- Hand lever that turns the worm of a tilting stand; 2 a year.
- It turns freely on the worm's 11.96 mm end. Two 32 mm bronze discs, keyed to the worm, squeeze it with 870 N, and it must slip between them at about 3.5 N m.
- Normal effort is up to 2.5 N m, and the hand force should stay under 25 N.
- At the far end a 20 mm handle, 70 mm long, runs on a shoulder screw with an M6 thread 11 mm long.
- Around it: the tower's plate stands 171 mm from the worm's axis, beside the handle's path, with screw heads 6 mm high on it. Screw heads on the gear case end 4 mm behind the lever.
- Used outdoors in dry weather.

25 N at 2.5 N m asks for at least 100 mm of lever, and the tower plate caps it. I take 110 mm between centres, for 23 N. The handle then passes the plate with 171 − 120 = 51 mm to spare, 45 mm over its screw heads. That clears the hand too: fingers closed round the handle stand out some 25 to 30 mm. A lever of 135 mm would take only 19 N, but it would leave 171 − 145 = 26 mm to the plate, 20 mm over the heads. That is 5 to 10 mm too little for the fingers, and the knuckles would strike the heads.

A flat lever is all that is needed, so it is laser-cut from 8 mm mild steel, reamed, tapped and painted. The bore, the thread and both faces round the worm are masked: paint under the discs would wear away, and the squeeze and the slip torque would drop with it. The thickness gives the handle's M6 screw eight turns of thread. Its tip stands 3 mm out at the back, still short of the gear case's screw heads.

The arm is 24 mm wide. Round the worm it swells to 33.6 mm, so that the 32 mm discs bear on metal over their whole face. The 12 mm bore is plain and round: torque passes only by friction. With 870 N on two faces at about 11.5 mm mean radius, 3.5 N m needs a friction of 0.175, which has to be set on test.

The model, in CadQuery:

```python
"""Crank."""

import cadquery as cq

CRANK_T = 8
CRANK_SEAT = 12
CRANK_LENGTH = 110                                  # between centres; the knuckles clear the tower plate's screw heads
CRANK_WIDTH = 24


def make_crank():
    arm = (
        cq.Workplane("XY")
        .center(CRANK_LENGTH / 2, 0)
        .slot2D(CRANK_LENGTH + CRANK_WIDTH, CRANK_WIDTH)
        .extrude(CRANK_T)
    )
    hub = cq.Workplane("XY").circle(CRANK_WIDTH * 0.7).extrude(CRANK_T)
    return (
        arm.union(hub)
        .faces(">Z")
        .workplane(origin=(0, 0, 0))
        .hole(CRANK_SEAT)
        .pushPoints([(CRANK_LENGTH, 0)])
        .hole(6)
    )


result = make_crank()
```
